Two cabinet doors meet with a 6 mm gap, and only the right one has a lock. This part, fixed to the left door, must make that lock hold both, even when someone pulls the left door's free edge with 200 N. Both doors are pans of 1.5 mm sheet, 19 mm deep, whose side walls face each other across the gap; the walls are flat from 3 mm behind the front face to the rear edge. A centre bar of the frame stands 5 mm behind the doors' rear edges. The left door shuts first. We need 30 a year.

An angle does it: one leg is welded to the left door's side wall, and the other reaches behind the right door's rear edge. It is cut from 2 mm DC01 sheet and bent once.

- The welded leg is 18 mm deep and takes 2 of the 6 mm gap, leaving 4 for the doors to swing.
- The tongue is 15 mm wide overall, so it laps 9 mm behind the right door. Set 0.5 mm behind that door's edge, it still clears the centre bar by 2.5 mm.
- At 120 mm long, 200 N on a 6.5 mm lever gives 200 × 6.5 / (120 × 2² / 6) = 16 MPa.

The sheet could be thinner for strength, but 2 mm welds more easily to the door's 1.5 mm.

The model, in CadQuery:

```python
"""Door lip. It is welded to the left door's edge and lies behind the right door's, so that one lock holds both."""

import cadquery as cq

SHEET = 2
DOOR_LIP = (15, 120, 18)  # width, length, depth

(w, length, deep), bend = DOOR_LIP, 2 * SHEET

lip = (
    cq.Workplane("XZ")
    .moveTo(w, 0)
    .lineTo(bend, 0)
    .tangentArcPoint((0, bend), relative=False)
    .lineTo(0, deep)
    .lineTo(SHEET, deep)
    .lineTo(SHEET, bend)
    .tangentArcPoint((bend, SHEET), relative=False)
    .lineTo(w, SHEET)
    .close()
    .extrude(length / 2, both=True)
)

result = lip
```
